A robot's forearm needs a slim hollow member between two steel end flanges. Each flange has a socket of 90.4 mm diameter. Measured from the socket floor at the elbow end, the floor at the wrist end is at 404 mm. The sockets are 24 mm deep at the elbow and 12 mm at the wrist. A cable bundle 9 mm thick, with small plugs that need a 25 mm passage, goes through the middle.

The robot's load, 98 N, acts 984 mm from the elbow-end floor. Bending of this member alone may let it sink by 0.2 mm at most. With acceleration, the elbow end sees 400 N m of bending and 216 N m of torque. Weight counts, because the shoulder has to lift it. Dry hall, some knocks from fixtures. Quantity: 60 a year.

Sag decides this part, not strength. A plain round tube resists bending and torque alike and leaves the middle free for the cables.

I use S355 tube, 90 mm outside with a 3 mm wall, sawn square to 404 mm so that it rests on both socket floors. It is welded to the steel flanges.

Its second moment of area is 777,000 mm⁴. The load then sinks 98 x (984³ − 580³) / (3 x 206,000 x 777,000) = 0.15 mm. A 2 mm wall would give 0.22 mm and miss the limit. Aluminium of the same size would sag about three times as much.

Stress is low: 400 N m / 17,260 mm³ = 23 MPa in bending, and 6 MPa in shear from the torque. The tube weighs 2.6 kg, and a thicker wall would only load the shoulder more. The 84 mm bore passes the plugs easily.

The part in build123d (millimetres):

```python
"""Forearm tube."""

import math
from typing import NamedTuple
from build123d import *

PITCH = {3: 0.5, 4: 0.7, 5: 0.8, 6: 1, 8: 1.25, 10: 1.5, 12: 1.75, 16: 2, 24: 3}  # ISO 261 coarse
TAP_DRILL = {3: 2.5, 4: 3.3, 5: 4.2, 6: 5, 8: 6.8, 10: 8.5, 12: 10.2, 16: 14, 24: 21}
WAYS = {"+X": (1, 0, 0), "-X": (-1, 0, 0), "+Y": (0, 1, 0), "-Y": (0, -1, 0), "+Z": (0, 0, 1), "-Z": (0, 0, -1)}
LEAD_IN = 0.5
STOCK = 3
O_RING_SEAT = (5.6, 1.55)
MIDDLE = (0, 0)


class Bore(NamedTuple):
    """A stepped bore: (diameter, depth) from the mouth inward; cored: what the blank leaves open."""
    way: str
    level: float
    spot: tuple
    steps: list
    cored: float = 0


class Seat(NamedTuple):
    """A machined face: what stands up to stock above level inside the outline is cut away."""
    way: str
    level: float
    outline: list
    stock: float = STOCK + 2


def polar(radius, angle, about=MIDDLE):
    return about[0] + radius * math.cos(math.radians(angle)), about[1] + radius * math.sin(math.radians(angle))


def corners(*points):
    """The outline through corner points (u, v) or (u, v, fillet radius)."""
    chain = []
    for before, here, after in zip(points[-1:] + points[:-1], points, points[1:] + points[:1]):
        r, corner = here[2] if len(here) > 2 else 0, Vector(here[:2])
        a, b = (Vector(before[:2]) - corner).normalized(), (Vector(after[:2]) - corner).normalized()
        centre = corner + (a + b) * (r / abs(a.cross(b).Z)) if r else corner
        chain.append((centre.X, centre.Y, math.copysign(r, b.cross(a).Z)))
    return chain


def tangents(outline):
    """The straight stretch from each circle to the next: start, end, heading."""
    runs = []
    for (u0, v0, r0), (u1, v1, r1) in zip(outline, outline[1:] + outline[:1]):
        heading = math.degrees(math.atan2(v1 - v0, u1 - u0) + math.asin((r0 - r1) / math.hypot(u1 - u0, v1 - v0)))
        runs.append((polar(r0, heading - 90, (u0, v0)), polar(r1, heading - 90, (u1, v1)), heading))
    return runs


def point(way, level, spot=MIDDLE):
    return {"X": (level, *spot), "Y": (spot[0], level, spot[1]), "Z": (*spot, level)}[way[-1]]


def on(way, level, spot=MIDDLE, toward=0):
    """The place on a face, with z along way and x toward that angle in the face."""
    return Plane(point(way, level, spot), point(way, 0, polar(1, toward)), WAYS[way]).location


FOREARM_L = 1065


class StrainWave(NamedTuple):
    """z runs from the flange's seat toward the output."""
    flange: tuple  # diameter, thickness
    case_bolts: tuple
    body: float
    depth: float
    output: tuple  # diameter, height
    output_bolts: tuple
    shaft: tuple  # diameter, length behind the body
    bore: float = 0
    collar: tuple = ()  # the shaft's thicker root: diameter, length behind the body


AXIS4_UNIT = StrainWave((147, 11), (132, 12, 5), 115, 32.5, (97, 25), (72, 12, 5), (54, 7), 36)
NECK_END = -252
ADAPTER_T = 16
ADAPTER_PILOT = 2
ADAPTER_Y = NECK_END - AXIS4_UNIT.output[1] + ADAPTER_PILOT
TUBE_D = 90
TUBE_WALL = 3
SOCKET_FLOOR = 10
ROOT_Y = ADAPTER_Y - ADAPTER_T
WRIST_BACK = 350
TUBE_Y = ROOT_Y - SOCKET_FLOOR
TUBE_L = TUBE_Y + FOREARM_L - WRIST_BACK - SOCKET_FLOOR


def outlined(outline, plane=Plane.XY):
    if len(outline) == 1:
        edges = [Edge.make_circle(outline[0][2], Plane(outline[0][:2]))]
    else:
        edges, runs = [], tangents(outline)
        for (u, v, r), (_, arrive, old), (leave, end, new) in zip(outline, runs[-1:] + runs[:-1], runs):
            if r:
                swing = (new - old) % 360 if r > 0 else -((old - new) % 360)
                edges.append(Edge.make_three_point_arc(arrive, polar(r, old + swing / 2 - 90, (u, v)), leave))
            edges.append(Edge.make_line(leave, end))
    with BuildSketch(plane) as sketch:
        make_face(edges)
    return sketch.sketch


def prism(axis, outline, start, end, draft=0, mode=Mode.ADD):
    """The outline extruded along the axis from start to end, narrowing by draft."""
    plane = {"X": Plane.YZ.offset(start), "Y": Plane.XZ.offset(-start), "Z": Plane.XY.offset(start)}[axis]
    solid = plane * extrude(outlined(outline), abs(end - start), taper=draft, mode=Mode.PRIVATE).solid()
    add(solid if (end > start) != (axis == "Y") else solid.mirror(plane), mode=mode)


def turned(profile, axis="Z", about=MIDDLE, mode=Mode.ADD):
    """Corner points (radius, place along the axis[, fillet]) revolved."""
    plane = Plane(on("+" + axis, 0, about))
    revolve(outlined(corners(*profile), Plane(plane.origin, plane.x_dir, -plane.y_dir)), Axis(plane.origin, plane.z_dir), mode=mode)


def stepped(steps, bores=(), edge=LEAD_IN):
    """The half section of a turned piece from (diameter, from, to) outside and inside; every outer corner is chamfered."""
    sharp = [(d / 2, z) for d, *span in steps for z in span] + [(d / 2, z) for d, *span in (bores or [(0, steps[0][1], steps[-1][2])])[::-1] for z in span[::-1]]
    profile = []
    for before, here, after in zip(sharp[-1:] + sharp[:-1], sharp, sharp[1:] + sharp[:1]):
        a, b = Vector(before) - Vector(here), Vector(after) - Vector(here)
        cut = here[0] and edge and b.cross(a).Z > 0 and min(a.length, b.length) > 2 * edge
        profile += [tuple(Vector(here) + way.normalized() * edge)[:2] for way in (a, b)] if cut else [here]
    return profile


def run_out(holes):
    """How much deeper than its thread or reamed length a blind hole is drilled."""
    return 0 if holes.through else {"tapped": 3 * PITCH.get(holes.d, 0), "reamed": 1, "drilled": 0}[holes.kind]


def machine(*features):
    """Cuts seats, bores and holes."""
    cutters = []
    for f in features:
        if isinstance(f, Seat):
            prism(f.way[1], f.outline, f.level, f.level + f.stock * (1 if f.way[0] == "+" else -1), mode=Mode.SUBTRACT)
            continue
        if isinstance(f, Bore):
            spots, profile, top = [f.spot], [], 0
            for d, depth in f.steps:
                profile += [(d / 2 + LEAD_IN, -top), (d / 2, -top - LEAD_IN)] if (d, depth) == lead_in_step(f) else [(d / 2, -top)]
                profile, top = profile + [(d / 2, -depth)], depth
        else:
            spots, (sink_d, sunk), depth = f.spots, f.sink, f.depth + f.through * 0.5
            profile = [(sink_d / 2, 0.5), (sink_d / 2, -sunk), (f.d / 2, -sunk)] if sunk else [(f.d / 2, 0)]
            core = [(f.d / 2, -depth), (TAP_DRILL[f.d] / 2, -depth)] if f.kind == "tapped" and run_out(f) else []
            profile += [*core, (core[-1][0] if core else f.d / 2, -depth - run_out(f))]
        with BuildPart(mode=Mode.PRIVATE) as cutter:
            turned([(0, profile[0][1]), (0, profile[-1][1]), *profile[::-1]])
        cutters += [on(f.way, f.level, spot) * cutter.part for spot in spots]
    if cutters:
        add(cutters, mode=Mode.SUBTRACT)


def lead_in_step(bore):
    """The first step of a bore that is more than an O-ring's seat."""
    return next(step for step in bore.steps if step[1] != O_RING_SEAT[1])


def round_piece(profile, *features):
    with BuildPart() as piece:
        turned(profile)
        machine(*features)
    return piece.part


inside = TUBE_D - 2 * TUBE_WALL
outside = TUBE_D
length = TUBE_L
edge = 0

result = round_piece(stepped([(outside, 0, length)], [(inside, 0, length)], edge))
```
